Pressing this piece with a thumb frees a 6 mm air tube from a push-in fitting. Fittings stand side by side at 10.5 mm pitch. Sizes run inward from the front face of the fixed guide ring:
- The guide's bore is 8.0 mm for the first 1.7 mm, then 8.5 mm to its end at 4.25 mm. Its outside is 9.2 mm.
- Behind it, eight steel teeth slope inward and back at 50° to the ring's plane. At 6 mm diameter their front is 5.5 mm in.
- The teeth must be lifted by a stroke of 0.8 mm, which has to end on a firm stop. At rest nothing may touch them.
- Thumb force is 30 N at most.
- It goes in from the front after the guide is fixed, and must not fall out.
- 200,000 a year.

It has to snap in once and slide for years, so I mould it in nylon, PA6. The tube passes through a 6.2 mm bore. The head is 10 mm across, which leaves 0.5 mm to the next one, and sits 0.8 mm off the guide. Landing on the guide ends the stroke.

Two tongues, 2 mm wide, carry barbs 8.4 mm across that catch behind the 8.0 mm bore. Going in, each bends 0.2 mm over about 2.5 mm, close to 4% strain, which nylon takes once.

The slits end 1.35 mm short of the nose's tip. The tip stays a closed ring, so the teeth can't fold it inward. The nose tapers to 6.8 mm outside and ends 4.55 mm in, 0.45 mm short of the teeth. A full press therefore drives it about 0.35 mm into them.

CAD program (FreeCAD, mm):

```python
"""Outlet collar. Two barbed tongues snap through the guide; the nose beyond them is a closed ring, which the teeth can't fold in."""

import FreeCAD as App
import Part
from FreeCAD import Vector

CORE_R = 0.6
TUBE, OD, SLEEVE = 6, 10, 7.8
COLLAR_OUT, STROKE = 2.4, 0.8
SLEEVE_L = 4.55
NOSE_L = 1.6
NOSE_T = 0.3
PLAY = 0.2
BARB_AT, BARB, TONGUE_W, SLIT_W = 1.7, 0.3, 2, 0.6


def turned(profile):
    points = [Vector(x, 0, z) for x, z in profile]
    face = Part.Face(Part.makePolygon(points + points[:1]))
    return face.revolve(Vector(0, 0, 0), Vector(0, 0, 1), 360)


r, bore, sleeve, tip = OD / 2, (TUBE + PLAY) / 2, SLEEVE / 2, BARB_AT + 3 * BARB

# A quarter turn keeps the seam of the barb ring off the tongues
barbs = turned([(sleeve - BARB, BARB_AT), (sleeve + BARB, BARB_AT), (sleeve + BARB, BARB_AT + BARB), (sleeve - 0.1, tip)])
barbs = barbs.rotated(Vector(0, 0, 0), Vector(0, 0, 1), 90)
barb_w = TONGUE_W + SLIT_W
barbs = barbs.common(Part.makeBox(OD, barb_w, OD, Vector(-r, -barb_w / 2, -r)))

collar = turned([(bore, -COLLAR_OUT), (r, -COLLAR_OUT), (r, -STROKE), (sleeve, -STROKE), (sleeve, tip),
                 (sleeve - 0.2, SLEEVE_L - NOSE_L), (bore + NOSE_T, SLEEVE_L), (bore, SLEEVE_L)])
end_edges = [e for e in collar.Edges if abs(e.CenterOfMass.z + COLLAR_OUT) < 1e-4]
collar = collar.makeFillet(CORE_R, [max(end_edges, key=lambda e: e.Length)])
collar = collar.fuse(barbs).removeSplitter()

slits = Part.makeBox(2 * r, TONGUE_W + 2 * SLIT_W, STROKE + tip + SLIT_W, Vector(-r, -TONGUE_W / 2 - SLIT_W, -STROKE))
tongue = Part.makeBox(2 * r, TONGUE_W, STROKE + tip, Vector(-r, -TONGUE_W / 2, -STROKE))
collar = collar.cut(slits.cut(tongue)).removeSplitter()

result = collar
Part.show(result)
```
